A video antenna lies across the tail of a small quadcopter, close to two rotors that turn at up to 52,000 rpm. Two soft supports should hold it there; design that support.
- The antenna is a smooth rod of 3 mm diameter and weighs 0.8 g.
- Each support sits in an upright window through a nylon lug 4.2 mm thick. The window is 6.4 mm wide across the rod and 7.6 mm long along it, with corner radii of 2.8 mm. At the window's ends the rod passes through the lug in a channel of 3.3 mm diameter, which is open below through a 2.6 mm mouth; the rod snaps in through it.
- The supports go onto the rod first, and are then pushed into the windows from below together with it.
- They must stay put without glue, since crashed antennas get replaced.
- In a fall each one holds about 1.2 N.
- 600 a year.

Soft, tight on a rod and tight in a window, with no glue: a short length of rubber tube does all of it. Silicone tube is a stock item, so the only work is a cut to length, and no mould is needed for 600 pieces.

The 2.5 mm bore stretches over the 3 mm rod and grips it. The tube is 6.5 mm outside and swells to about 6.7 mm on the rod, so the 6.4 mm window squeezes it by 0.3 mm, and more toward the rounded ends. That friction has to hold only 1.2 N.

A length of 5.5 mm leaves about 1 mm free at each end of the 7.6 mm window, where the silicone can bulge as it is pressed in. With nearly 2 mm of soft wall on both sides, the rod doesn't touch the window's long edges.

The model, in CadQuery:

```python
"""Antenna bush. A length of soft tube: it is tight on the antenna, and tight in its socket."""

import cadquery as cq

BUSH_D, BUSH_BORE, BUSH_L = 6.5, 2.5, 5.5  # stock silicone tube

result = (
    cq.Workplane("XY")
    .circle(BUSH_D / 2)
    .circle(BUSH_BORE / 2)
    .extrude(BUSH_L / 2, both=True)
)
```
